A tracked forestry carrier has a free-running wheel on each side at mid-length. This part carries both wheels' stub axles across the hull.

Measured from the machine's centreline, along the axle:
- The hull's two side plates are 10 mm thick, with outer faces at 200 mm each side. They may be cut to suit.
- Each stub axle has a plain shank of 53.8 mm diameter from 210 to 405 mm. It must be held rigidly and in line with the other.
- The wheel hub's rear face is at 410 mm and turns.
- The wheel's load acts at 460 mm: 5.9 kN upward when half the laden machine stands on one wheel, with shocks up to three times that.

It works in mud and water. 12 are needed a year.

The wheel hangs 260 mm outside the hull, so 5.9 kN bends the part with 1.53 kN m at the side plate. A separate socket on each plate would put that moment into 10 mm sheet. One tube through both plates lets the two wheels' moments balance inside it.

I use S355 tube 70 x 8. Its 54 mm bore leaves the 53.8 mm shank 0.2 mm of play. The bore of hot-finished tube can be over 1 mm out, so I order it cold-drawn and normalised, as E355, which has the same yield. That bore can still be about 0.3 mm too small; where a shank doesn't go in, the end is bored to 54 mm, 95 mm deep, before welding. The section modulus is 21,700 mm³, so the stress is 70 MPa, and 212 MPa with the threefold shock, below the 355 MPa yield.

The tube is 600 mm long. It ends 300 mm from the centreline, so each shank sits 90 mm deep, and the hub stays 110 mm away. It is sawn square at both ends, welded into the plates and to the shanks, and painted with the hull.

The model, in CadQuery:

```python
"""Axle tube. It lies along z from its right end at z = 0; the machine's centreline is at z = 300."""

import cadquery as cq

AXLE_D = 70
AXLE_WALL = 8
AXLE_LENGTH = 600

result = (
    cq.Workplane("XY")
    .circle(AXLE_D / 2)
    .circle(AXLE_D / 2 - AXLE_WALL)
    .extrude(AXLE_LENGTH)
)
```
